- Stiffens the inside of an incubator door's top and bottom edges, and seats a hinge bush at each.
- Datum: x from the door's centre line, depth behind its face, height z from the inner face of the door's edge; mm.
- Shell: 1 mm steel, 678 wide inside. An inner frame's sheet begins at depth 61.
- Bush: 14 mm, pressed in at x = 325, depth 51.
- Inner panel: three 4.2 mm tapping screws come from behind at x = 0 and ±190, z = 19.
- Bottom edge only: M4 earth stud at x = 170, depth 42.
- Keep free above z = 4 between x = 300 and 334 on both sides: lock bar and hinge arm pass there. Above z = 25 keep free right out to the shell's sides: the arm swings out through one as the door opens.
- Load: the door weighs about 200 N, its centre 325 from the hinge; the two bushes are 746 apart.
- 3,000 a year.

The door's weight pulls sideways on each bush with 200 × 325/746 = 87 N. In 2 mm sheet that is 87/(14 × 2) = 3 MPa on the seat, and the bush sits in twice the thickness of the skin. DC01 welds to the shell and is powder coated with it. The bush holes are plugged for this, as a coat of 0.07 mm would narrow them by 0.14 mm, and the earth stud and its seat are masked, so that the earth wire meets bare metal.

The rail is a strip 30 mm deep, laser cut and folded. Its back edge turns up 27 mm, which stiffens it and takes the panel's screws in 3.2 mm holes. This flange is only 590 mm long, so it ends at x = ±295, short of the lock bar and hinge arm. Beyond it the strip stays flat, and at the bush it runs out to depth 61, which leaves 3 mm of metal behind the bush. Ends turned up 14 mm weld to the shell's sides.

Bush holes are reamed after bending. There is one at each end, so the same piece serves top and bottom.

CAD program (FreeCAD, mm):

```python
"""Door rail. y = 0 lies 92 behind the door's face, so depth = y + 92."""

import FreeCAD as App
import Part
from FreeCAD import Vector

WIDTH = 680
TOP = 815
MID = 440
SHEET = 1
PILOT = 3.2
SPACER = 1.5
DOOR_H = 750
DOOR_IN = -30
DOOR_LOW = TOP - DOOR_H
PIVOT_X = 325
PIVOT_Y = -41
BUSH_D = 14
LINER_T = 0.8
RAIL_T = 2
LINER_Y = DOOR_IN + SPACER
Y, Z = Vector(0, 1, 0), Vector(0, 0, 1)

DOOR_EARTH = Vector(170, -50, DOOR_LOW + SHEET)
LINER_SCREWS = [Vector(x, LINER_Y + LINER_T, MID - 355) for x in (-190, 0, 190)]


def pierce(places, d, axis, length=16):
    return [Part.makeCylinder(d / 2, length, p - axis * (length / 2), axis) for p in places]


def block(first, second):
    low = Vector(*map(min, first, second))
    return Part.makeBox(*[abs(a - b) for a, b in zip(first, second)], low)


def flange(start, width, t, length):
    """Sheet that runs on along x from start: a bend up (inner radius t) and a straight length."""
    centre = 2 * t
    y = -width / 2
    c = 0.5 ** 0.5

    def bend(radius):
        return Part.Arc(
            Vector(0, y, centre - radius),
            Vector(radius * c, y, centre - radius * c),
            Vector(radius, y, centre),
        ).toShape()

    sides = Part.makePolygon([
        Vector(2 * t, y, centre),
        Vector(2 * t, y, centre + length),
        Vector(t, y, centre + length),
        Vector(t, y, centre),
    ])
    root = Part.makeLine(Vector(0, y, t), Vector(0, y, 0))
    profile = Part.Face(Part.Wire([bend(2 * t), *sides.Edges, bend(t), root]))
    return profile.extrude(Y * width).transformed(start.toMatrix())


def tray(place, w, h, t, heights, spans=(0, 0, 0, 0)):
    """A panel of w x h outside, with flanges of these heights at +x, +y, -x and -y."""
    reach = [size / 2 - 2 * t * bool(height) for size, height in zip((w, h, w, h), heights)]
    panel = block((-reach[2], -reach[3], 0), (reach[0], reach[1], t))
    flanges = []
    for k, (height, span) in enumerate(zip(heights, spans)):
        if height:
            left, right = reach[(k + 1) % 4], reach[k - 1]
            turn = App.Placement(Vector(0, 0, 0), App.Rotation(Z, 90 * k))
            edge = App.Placement(Vector(reach[k], 0 if span else (left - right) / 2, 0), App.Rotation())
            flanges.append(flange(turn * edge, span or left + right, t, height - 2 * t))
    return panel.multiFuse(flanges).removeSplitter().translated(place)


inside = DOOR_H / 2 - SHEET
shift = Vector(0, 0, inside - MID)

rail = tray(Vector(0, DOOR_IN - SHEET - 15, 0), WIDTH - 2 * SHEET - 0.4, 30, RAIL_T, (14, 27, 14, 0), (0, 590, 0, 0))
rail = rail.multiFuse([
    block((way * (PIVOT_X - 12), PIVOT_Y, 0), (way * (PIVOT_X + 9.8), DOOR_IN - SHEET, RAIL_T))
    for way in (-1, 1)
]).removeSplitter()

holes = pierce([Vector(x, PIVOT_Y, 0) for x in (-PIVOT_X, PIVOT_X)], BUSH_D, Z)
holes += pierce([screw + shift for screw in LINER_SCREWS], PILOT, Y)
holes += pierce([DOOR_EARTH + shift], 4, Z)
rail = rail.cut(holes).removeSplitter()

result = rail
Part.show(result)
```
